An upright generator sits on this plate, which rests on four legs. Heights are from the face between generator and plate.

- The generator's lower shield is 323.85 mm across. Its 149.94 mm pilot reaches down to −6 mm and must be centred within 0.1 mm.
- The shield has four M10 threads on 230 mm, for bolts from below. It also has four 8 mm weep holes on 236 mm, each 25° from a thread, which must stay open.
- A bearing cup 135 mm across hangs below the pilot. The plate goes on over it.
- The legs' heads are 31.75 mm thick and run from radius 111 to 160 mm. They stand midway between the threads, and can be cut to length.
- The complete set, up to 490 kg, is lifted by the generator, so up to 4.8 kN pulls through this joint.
- Water may drip through the weep holes.
- Build rate: 100 a year.

Lifting is the hard case, since the bolts pull the plate up midway between the legs that hold it down. Each of the four spans is about 150 mm along the bolt circle and takes 1.2 kN. As a simple beam, 76 mm wide beside the bolt hole, it sees 1,200 × 150 / 4 / (76 × 7² / 6) = 73 MPa. So 7 mm of S235 is enough, and it holds the pilot's full 6 mm.

The plate is a flat ring, laser cut from 9.5 mm stock. The legs' welds will distort it, so the seat is faced down to 7 mm and the holes are cut after welding and stress relief. The 150 mm bore then fits the pilot with 0.06 mm of play, and the cup passes through it with 7.5 mm all round.

Four 11 mm holes lie under the 8 mm weep holes. The extra 1.5 mm all round keeps the drains open if the parts sit slightly off. The outside matches the shield's 323.85 mm.

The part in FreeCAD (millimetres):

```python
"""Base plate. Z = 0 is its underside; the face to the generator, from which the heights above are given, is at Z = 7."""

import FreeCAD as App
import Part
from FreeCAD import Vector

LEGS = 4
LEG_START = -108
LEG_TOP = 599
MOUNT_CIRCLE, MOUNT_START, PILOT_D = 230, LEG_START + 45, 150
FRAME_D = 323.85
SHIELD_Z = 606
WEEP_CIRCLE = 236
WEEP_START = LEG_START + 20
CLEAR = {4: 4.5, 5: 5.5, 6: 6.6, 8: 9, 10: 11, 12: 13.5, 16: 17.5}


def circle_of(count, d, start=0):
    """Places evenly round the shaft."""
    return [App.Rotation(Vector(0, 0, 1), start + 360 / count * k).multVec(Vector(d / 2, 0, 0)) for k in range(count)]


def through(d, depth, places):
    return [Part.makeCylinder(d / 2, depth, place) for place in places]


t = SHIELD_Z - LEG_TOP
plate = Part.makeCylinder(FRAME_D / 2, t)
plate = plate.cut(Part.makeCylinder(PILOT_D / 2, t))
plate = plate.cut(through(CLEAR[10], t, circle_of(LEGS, MOUNT_CIRCLE)))
plate = plate.cut(through(CLEAR[10], t, circle_of(LEGS, WEEP_CIRCLE, WEEP_START - MOUNT_START)))  # under the shield's weep holes

result = plate
Part.show(result)
```
